A cable bundle 14 mm thick enters a robot's upper arm through a fixed steel pivot and rubs there as the joint swings through 240°, in a dry hall, so the steel has to be covered. Taking z = 0 at the pivot's outer face, its bore is 91 mm and ends at z = −33, its flange is 128 mm across, and on a 118 mm circle it has three M3 threads, at 0, 120 and 240°, and six M4 cap screws every 60° from 30°, which are tightened after this part is in place. Each of the 1,500 robots built a year needs one.

The cables need a smooth surface wherever they can touch: the bore, both its edges and the screw heads. Acetal slides well against cable sleeves without grease, and the shape is round, so I turn it from tube.

The sleeve is 90.6 mm outside with a 2 mm wall, which leaves the cables 86.6 mm. It runs to z = −34, 1 mm past the steel edge, and flares there. At the other end the bore opens in steps into a flange 134 mm across, wider than the pivot, so no steel rim shows.

The flange is 7 mm thick. Three M3 heads sink into counterbores. Six 8 mm holes go right through over the M4 screws. They let a key reach these with the liner already on, and the 4 mm heads end 3 mm below the surface.

The part in CadQuery (millimetres):

```python
"""J2 liner."""

import cadquery as cq

# The J2 pivot
PIVOT_WIDTH, PIVOT_BORE, PIVOT_FLANGE, PIVOT_THICK = 13, 91, 128, 5
PIVOT_HUB, PIVOT_SEAT = 82, 97
BOLT_CIRCLE = 118

LINER_WALL, LINER_FLANGE, LINER_SEAT = 2, 7, 3


def liner_plan():
    """Flared at both ends, it keeps the harness off the J2 pivot's bore, edges and screws; z = 0 lies on the pivot's flange"""
    top = LINER_FLANGE
    outer = PIVOT_BORE / 2 - 0.2
    bore = outer - LINER_WALL
    rim = PIVOT_FLANGE / 2 + 3
    end = PIVOT_HUB - PIVOT_WIDTH - PIVOT_SEAT - PIVOT_THICK - 1
    # the profile runs anticlockwise in (radius, z)
    return [(outer - 0.6, end), (outer, end), (outer, 0), (rim, 0), (rim, top - 3), (rim - 1, top - 1), (rim - 3, top),
            (bore + 6, top), (bore + 3, top - 0.8), (bore + 0.8, top - 3), (bore, top - 6), (bore, end + 4)]


piece = cq.Workplane("XZ").polyline(liner_plan()).close().revolve(360, (0, 0, 0), (0, 1, 0))

# counterbores and bolt holes
piece = (
    piece.faces(">Z").workplane(origin=(0, 0, 0))
    .polarArray(BOLT_CIRCLE / 2, 0, 360, 3)
    .cboreHole(3.4, 6.5, LINER_FLANGE - LINER_SEAT)
)

# room for the pivot's screws
piece = (
    piece.faces(">Z").workplane(origin=(0, 0, 0))
    .polarArray(BOLT_CIRCLE / 2, 30, 360, 6)
    .hole(8)
)

result = piece
```
